Job: guide one edge of a hand-lifted sash in a pick cell. Datum: the slot centreline in the inner face of the upright that carries the guide, a 40 mm slot-8 profile.

- The upright is free over 1,090 mm, from deck to roof.
- The pane is 5 mm polycarbonate. Its front face runs 16.7 mm in front of the slot line, and its edge stands 15 mm off the upright's face.
- A self-adhesive pile strip, 7 wide and 5 thick, presses on the pane's back to stop rattle and brake it slightly.
- Nothing may stand further forward than 20 mm from the slot line, where a cross rail passes, nor reach 30 mm off the upright's face into the door opening, where the rails on the pane's back end.

A push at the sash's upper edge puts 125 N inward on each guide. It runs dry, beside open packs, so no grease. One left and one right per cell, 120 a year.

Running dry against polycarbonate calls for a smooth plastic, so the guide is PVC bar, 30 × 28 mm, sawn to 1,088 mm and grooved on the router.

The groove is 9 mm wide: 5 for the pane and 5 for the pile, less about 1 of squeeze. At 14 mm deep it holds 13 mm of the pane and leaves 1 mm behind its edge. It sits toward the front, where the pane has to run. That leaves a front wall of only 3 mm and a rear wall of 18 mm. The inward push of 125 N goes into the thick one, through the pile. A hard pull outward is the weak direction.

Three M5 countersunk screws, 400 mm apart, go through the thick wall on the slot's line. Their heads lie flush with the face and clear the groove by about 2 mm. Holes and groove are the same from either end, so turning the piece over end for end makes a left guide into a right one.

The part in CadQuery (millimetres):

```python
"""Door guide. Along x; its back lies on z = 0 against the upright. y points into the cell, and the slot line is y = 5."""

import cadquery as cq

CLEAR = {2.5: 2.9, 3: 3.4, 4: 4.5, 5: 5.5, 6: 6.6, 8: 9, 10: 11, 12: 13.5}
SINK = 2.24  # head of a countersunk screw, ISO 10642, in diameters
FRONT_Y = -400
DECK_Z = 800
ROOF_Z = 1890
RAIL_IN = 40
UPRIGHT_Y = FRONT_Y + RAIL_IN
GAP = 1  # at each end of the guide
GUIDE_W, GUIDE_T, GUIDE_Y, GROOVE_W, GROOVE_DEPTH, GROOVE_Y = 30, 28, -365, 9, 14, -372.5
GUIDE_L, GUIDE_PITCH = ROOF_Z - DECK_Z - 2 * GAP, 400

ON_BASE = (True, True, False)

groove = (
    cq.Workplane("XY", origin=(0, GROOVE_Y - GUIDE_Y, GUIDE_T - GROOVE_DEPTH))
    .box(GUIDE_L, GROOVE_W, GROOVE_DEPTH, centered=ON_BASE)
)

guide = (
    cq.Workplane("XY")
    .box(GUIDE_L, GUIDE_W, GUIDE_T, centered=ON_BASE)
    .cut(groove)
    .copyWorkplane(cq.Workplane("XY", origin=(0, UPRIGHT_Y - GUIDE_Y, GUIDE_T)))
    .rarray(GUIDE_PITCH, 1, 3, 1)
    .cskHole(CLEAR[5], SINK * 5, 90)
)

result = guide
```
